Inside a baby's push toy, a sliding neck needs a cup to run in, land in and stay straight in. Zero is the face on which the neck lands.

The neck ends in a flange of 36.6 mm diameter, 3 mm thick, with two opposite slots 3.5 mm wide cut in to 16.5 mm radius, front and back. It rises 16 mm from zero and must never turn, even when a slap's drive twists it with 2 N m. A 21 mm spring stands on the same face. A twisted blade, 14 mm across, passes down the axis.

The cup hangs in a 41.9 mm hole in the dome's roof, whose top is at +27 mm. Three 2.9 mm screws on a 25 mm radius, one of them at the back, clamp it there under the collar. The collar's sleeve, 37 mm outside, reaches down into the cup to +19 mm and stops the flange there. Below, a spinning column of 43 mm bore surrounds it. The column's acetal lid, bore 19.7 mm, reaches up to -3 mm and needs steadying with little drag.

A slap lands with 350 N. One per toy, 200,000 toys.

One ABS moulding does all of this, since every feature lies along one axis and a two-plate mould can form it.

The cup is 41.4 mm outside at the top and hangs by a 2 mm flange. Its bore starts 0.25 mm a side larger than the neck's flange and opens slightly upward for draft. A slap lands near the wall, so the floor hardly bends; the wall hangs in tension at about 350 N / 230 mm² = 1.5 MPa.

Two 3 mm keys rise 18.5 mm from the floor. At the top of the stroke they still hold 2.5 mm of the flange, where 2 N m puts about 17 MPa on them.

A low ring centres the spring. Under the floor a 6 mm spigot of 19.2 mm diameter enters the lid's bore and steadies the column. ABS against acetal runs dry there. The 15.6 mm hole through it clears the blade by 0.8 mm a side, for when the neck tilts.

The part in CadQuery (millimetres):

```python
"""Housing. The cup in which the neck slides. Its floor is the lower stop and its spigot the rotor's top journal"""

import cadquery as cq

WALL = 2
TAPER = 0.6  # draft, degrees
PLAY = 0.25  # a side, in running fits
STROKE = 16
CLEAR_D = 3.3
BOSSES, BOSS_AT = 3, 25
BLADE_W = 14
BLADE_HOLE_R = BLADE_W / 2 + 0.8  # in housing and lid
JOURNAL_R = 9.6
JOURNAL_L = 6
FLANGE_R, FLANGE_T, CUP_R, KEY_W = 18.3, 3, 20.7, 3
NECK_IN = 11  # at rest the neck reaches so far into the dome, for a long guide
CUP_H = NECK_IN + STROKE
SPRING_D = 21
NECK_R = 16.5


def section(*corners):
    """A closed outline in the XZ plane through corners (r, z)."""
    return cq.Workplane("XZ").polyline(corners).close()


def spring_ring():
    """The low wall that centres an end of the spring."""
    r = SPRING_D / 2 + 0.4
    return section((r, 0), (r + 1.3, 0), (r + 1.2, 2.5), (r + 0.1, 2.5)).revolve(360, (0, 0, 0), (0, 1, 0))


top, bore, hole = CUP_H + WALL, FLANGE_R + PLAY, BLADE_HOLE_R
housing = (
    section((hole, 0), (hole + 0.1, -WALL - JOURNAL_L), (JOURNAL_R - 0.1, -WALL - JOURNAL_L), (JOURNAL_R, -WALL), (CUP_R - 0.3, -WALL),
            (CUP_R, CUP_H), (BOSS_AT + 5, CUP_H), (BOSS_AT + 5, top), (bore + 0.3, top), (bore, 0))
    .revolve(360, (0, 0, 0), (0, 1, 0))
    .edges("%CIRCLE")
    .filter(lambda e: abs(e.radius() - JOURNAL_R) < 0.01)
    .fillet(0.5)
)

# keys against turning
keys = (
    cq.Workplane("XY")
    .polarArray(NECK_R + PLAY + 3 / 2, 90, 360, 2)
    .rect(3, KEY_W)
    .extrude(STROKE + FLANGE_T - 2 * PLAY, taper=TAPER)
)

result = (
    housing.union(spring_ring())
    .union(keys)
    .faces(">Z")
    .workplane(origin=(0, 0, top))
    .polarArray(BOSS_AT, 90, 360, BOSSES)
    .hole(CLEAR_D, WALL)
)
```
